A control board in a stone lifter needs a hood against dust, drips and loose leads, and the hood also carries a backup battery. The board, 92 × 104 mm and 1.6 mm thick, stands upright 8.5 mm in front of a steel wall; from its centre, four spacers with M3 threads rise 25 mm from its face at (±40, ±46), a 4 mm air tube plugs into a sensor at (−34, 30), and all leads leave downward. The battery's clip holder covers 70 × 30 mm and takes two M3 screws 62 mm apart, and its cell must be changeable with the hood in place. 300 a year.

The leads all go down, so the hood is a tray with its lower side left out. Drips on its top, face and sides run off. With plain notches its two upper corners would leak: they would leave a gap of 4.2 mm between the top and side flanges, and the top flange would end 0.5 mm inside the board's edges, so water off its ends could drop onto the board. So the top flange runs on 4.5 mm at each end and the side flanges 3 mm up to meet it, all past their bends, and both corners are welded shut before coating. A copper bar held behind each corner lets the weld fill the 3 mm square hole that is left at the bends. I fold it from 1.5 mm DC01, laser-cut and powder coated.

It is 100 mm wide, which leaves 2.5 mm beside the board, and 36 mm deep. Standing on the 25 mm spacers, its flanges reach past the board's back and end 0.6 mm short of the wall, so the board's edges are covered, and the hood still seats on the spacers first.

The holder goes on the outer face, where the cell can be reached. Centred at (8, 24), it clears the heads of the upper hood screws and the 8 mm hole for the air tube. Its screws need more thread than 1.5 mm of sheet gives, so two 4.2 mm holes take pressed-in M3 nuts.

The part in OpenSCAD (millimetres):

```openscad
// Board cover. Hood over the board, open below for the leads.
//
// x and y count from the board's centre, with y up; z = 0 is the hood's outer
// face, and the wall lies toward -z.

$fn = 96;

SHEET = 1.5;
CELL = [8, 24];
HOLDER_SCREWS = [[-31, 0], [31, 0]];
BOARD_SIZE = [92, 104];
BOX = [BOARD_SIZE[0] + 8, BOARD_SIZE[1] + 8, 36];
BOARD_HOLES = [for (u = [-40, 40], v = [-46, 46]) [u, v]];
SENSOR = [-34, 30];
eps = 0.01;

// Rectangle that stands on y = 0, with its lower corners rounded.
module round_bottom(width, height, r) {
    hull() {
        for (x = [-width / 2 + r, width / 2 - r])
            translate([x, r]) circle(r);
        translate([-width / 2, r]) square([width, height - r]);
    }
}

// Section of a channel that stands on its web.
module u_section(width, height, t) {
    difference() {
        round_bottom(width, height, 2 * t);
        translate([0, t]) round_bottom(width - 2 * t, height - t + eps, t);
    }
}

// A sheet with four flanges and notched corners.
module pan(length, width, height, t) {
    // sides
    rotate([90, 0, 0])
        linear_extrude(width - 6 * t, center = true)
            u_section(length, height, t);
    // ends
    rotate([90, 0, 90])
        linear_extrude(length - 6 * t, center = true)
            u_section(width, height, t);
}

// past their bends, the flanges run on and meet at the upper corners;
// the weld that shuts these and fills the holes at the bends is left out
module rim() {
    translate([0, 0, -BOX[2]])
        linear_extrude(BOX[2] - 2 * SHEET)
            difference() {
                square([BOX[0], BOX[1]], center = true);
                square([BOX[0] - 2 * SHEET, BOX[1] - 2 * SHEET], center = true);
            }
}

holder_holes = [for (p = HOLDER_SCREWS) CELL + p];

module cover() {
    difference() {
        union() {
            rotate([180, 0, 0]) pan(BOX[0], BOX[1], BOX[2], SHEET);
            rim();
        }

        translate([0, 3 * SHEET - BOX[1], 0])
            cube([BOX[0] + 2 * eps, BOX[1], 2 * BOX[2] + 2 * eps], center = true);

        for (hole = [[3.4, BOARD_HOLES], [8, [SENSOR]], [4.2, holder_holes]])
            for (p = hole[1])
                translate([p[0], p[1], -BOX[2]])
                    cylinder(d = hole[0], h = BOX[2] + eps);
    }
}

cover();
```
